Three doors close on one chamber held at 5 to 10 % RH, in a room at 15 to 35 °C. Each door, 598 mm wide and 500 mm high, needs a seal right round its back that also holds it shut when unlatched. This is the length for the top and bottom edges. It meets upright lengths of the same profile at the corners.

Measured inward from the door's edge, the seat on the door is flat from 3.6 to 20.2 mm. The painted steel land it closes on is flat only as far as 16 mm. With the door latched, seat and land are 8 mm apart. The latch can draw the door in by about 3 mm.

A ferrite-rubber magnet strip, 8 × 2 × 568 mm, goes inside and must lie close to the land. People close these doors by hand, so keep the squeezing force near 100 N a door.

We use 3,000 of these lengths a year, and 3.2 km of profile in all. There is no money for moulds, but a small tool is acceptable.

A constant section used by the kilometre suits extrusion, which needs only a small die. EPDM is soft enough for thin walls to fold.

The profile is 9.5 mm high, so the 8 mm gap squeezes it by 1.5 mm, or 16 %. That is about half of what the latch can draw. The movement is taken by a hollow bellows, 4 mm high inside with 0.5 mm walls, which keeps the closing force low only if its air can escape. The glued corners close the loop, and the squeeze takes about a third of the hollow. Without vents, that raises the pressure inside by nearly 0.5 bar, which over a strip 9 mm wide and 2.1 m long pushes back with up to some 900 N, against the 100 N wanted. So each of these lengths has two 2 mm vent holes, 288 mm apart, punched at mid-height through the bellows wall that faces the chamber. The hollow runs on round the corners, so a door's four holes vent the upright lengths too. If the squeeze takes 0.2 s, some 34 cm³ of air leaves through 12.6 mm² of holes. With a flow coefficient of 0.6 that takes about 3 mbar, or some 6 N over the same strip. The outer wall stays whole and keeps the seal.

Above it, a pocket of 8.4 × 2.4 mm lets the magnet slide in. Only 0.5 mm of rubber separates the magnet from the land. The pocket is 9.4 mm wide outside and sits 6.3 to 15.7 mm from the door's edge, so it meets the flat of the land.

The foot is 14 mm wide and 1.6 mm thick, for bonding. It starts 4 mm in from the door's edge, wholly on the flat seat.

Both ends are mitred at 45° to join the upright lengths. The piece measures 576 mm along its centreline, and the glued mitres trap the magnet.

The model, in CadQuery:

```python
"""Long gasket. Its foot lies on the door's seat at z = 0; +Y points to the door's edge, which is at y = 11."""

import math

import cadquery as cq

DOOR_W = 598
DOOR_H = 500
GASKET_W, GASKET_H, GASKET_INSET = 14, 9.5, 4
GASKET_LOOP = [size - 2 * GASKET_INSET - GASKET_W for size in (DOOR_W, DOOR_H)]
GASKET_WALL, GASKET_FOOT, GASKET_WEB, MAGNET_W, MAGNET_T, MAGNET_PLAY = 0.5, 1.6, 1, 8, 2, 0.4
POCKET = (MAGNET_W + MAGNET_PLAY, MAGNET_T + MAGNET_PLAY)
MAGNET_Z = GASKET_H - GASKET_WALL - POCKET[1]
BELLOWS_H = MAGNET_Z - GASKET_WEB - GASKET_FOOT
VENT_D = 2

length = GASKET_LOOP[0]
half_bar = length / 2 + GASKET_W

foot_top = GASKET_W / 2 - GASKET_FOOT / math.tan(math.radians(40))
foot = (
    cq.Workplane("YZ")
    .polyline([(-GASKET_W / 2, 0), (GASKET_W / 2, 0), (foot_top, GASKET_FOOT), (-foot_top, GASKET_FOOT)])
    .close()
    .extrude(half_bar, both=True)
)

head_h = GASKET_WEB + POCKET[1] + GASKET_WALL
head = (
    cq.Workplane("YZ")
    .moveTo(0, GASKET_H - head_h / 2)
    .rect(POCKET[0] + 2 * GASKET_WALL, head_h)
    .extrude(half_bar, both=True)
    .edges("|X")
    .fillet(GASKET_WALL)
)
pocket = (
    cq.Workplane("YZ")
    .moveTo(0, MAGNET_Z + POCKET[1] / 2)
    .rect(*POCKET)
    .extrude(half_bar, both=True)
)

bellows_z = GASKET_FOOT + BELLOWS_H / 2
bellows = (
    cq.Workplane("YZ")
    .moveTo(0, bellows_z)
    .slot2D(GASKET_W, BELLOWS_H + 2 * GASKET_WALL)
    .extrude(half_bar, both=True)
)
hollow = (
    cq.Workplane("YZ")
    .moveTo(0, bellows_z)
    .slot2D(GASKET_W - 2 * GASKET_WALL, BELLOWS_H)
    .extrude(half_bar, both=True)
)

# Vent holes, only through the bellows wall that faces the chamber (-Y)
vents = (
    cq.Workplane("XZ")
    .pushPoints([(-length / 4, bellows_z), (length / 4, bellows_z)])
    .circle(VENT_D / 2)
    .extrude(GASKET_W)
)

# 45 degree mitres at both ends, longest at +Y
mitre = (
    cq.Workplane("XY")
    .polyline([
        (-length / 2 + GASKET_W, -GASKET_W),
        (length / 2 - GASKET_W, -GASKET_W),
        (length / 2 + GASKET_W, GASKET_W),
        (-length / 2 - GASKET_W, GASKET_W),
    ])
    .close()
    .extrude(GASKET_W, both=True)
)

result = foot.union(bellows).union(head).cut(pocket).cut(hollow).cut(vents).intersect(mitre)
```
